Two gas filling valves on a sewer crawler need caps that keep grit and knocks off their stems, which makes 120 caps a year; the valve cores hold the gas themselves. Each stem has an 8V1 thread, 7.7 mm across with 0.794 mm pitch, and stands 5 mm above a hexagon on which the cap comes to rest, its last 1.3 mm being a plain 6.5 mm tip. One valve lies in a well 17 mm wide and the other in a wider one, where the surrounding surface is 7.5 mm above the hexagon and the cap may stand no more than 1 mm proud of it. Fingers can't grip a cap in the narrow well, and everything gets covered in sewage.

A well of 17 mm leaves no room for fingers or a socket, so the cap is driven from its top face. Two holes, 2 mm wide and 12 mm apart, take a pin spanner. They are 2.5 mm deep and stay 1.1 mm outside the thread.

The cap is 16 mm across, which leaves 0.5 mm all round in the narrow well and little way in for stones. At 7.5 mm high it ends flush with the surface round the other valve. The thread is 5 mm deep, with 1.3 mm of free depth beyond it, so the cap seats on the hexagon and never presses on the stem. The roof is 1.2 mm thick.

It is turned from 6061 bar, drilled and anodised.

The model, in build123d:

```python
"""Valve cap."""

from build123d import *

LEAD = 0.4  # chamfer on the cap's two outer edges
STEM_D = 7.7
STEM_PITCH = 0.794
STEM_L = 5
VALVE_CAP_D, VALVE_CAP_H = 16, 7.5


def circle_of(radius, count, start=0, z=0):
    return [Rot(0, 0, start + 360 * k / count) * Pos(radius, 0, z) for k in range(count)]


SPANNER_HOLES = circle_of(6, 2, 45, VALVE_CAP_H)  # in the valve cap


def outline(*corners):
    """A closed sketch through corners (a, b), or (a, b, chamfer)."""
    points = []
    for before, here, after in zip(corners[-1:] + corners[:-1], corners, corners[1:] + corners[:1]):
        spot = Vector(*here[:2])
        if len(here) > 2:
            points += [spot + (Vector(*other[:2]) - spot).normalized() * here[2] for other in (before, after)]
        else:
            points.append(spot)
    with BuildSketch() as sketch:
        Polygon(*points, align=None)
    face = sketch.sketch.face()
    return face if face.normal_at().Z > 0 else -face


def section(*corners):
    """The half section of a round piece about Z, through corners (diameter, z) or (diameter, z, chamfer)."""
    return Plane.XZ * outline(*((d / 2, *rest) for d, *rest in corners))


def cut_round(places, *corners):
    tool = Solid.revolve(section((0, corners[0][1]), *corners, *([(0, corners[-1][1])] if corners[-1][0] else [])), 360, Axis.Z)
    add([place * tool for place in places], mode=Mode.SUBTRACT)


def drilled(places, d, top, bottom):
    cut_round(places, (d, top), (d, bottom))


def valve_cap_section():
    core, floor = round(STEM_D - STEM_PITCH, 1), STEM_L + 1.3
    return section((STEM_D, 0), (VALVE_CAP_D, 0, LEAD), (VALVE_CAP_D, VALVE_CAP_H, LEAD), (0, VALVE_CAP_H), (0, floor), (core, floor), (core, STEM_L), (STEM_D, STEM_L))


with BuildPart() as cap:
    revolve(valve_cap_section())
    drilled(SPANNER_HOLES, 2, 0, -2.5)

result = cap.part
```
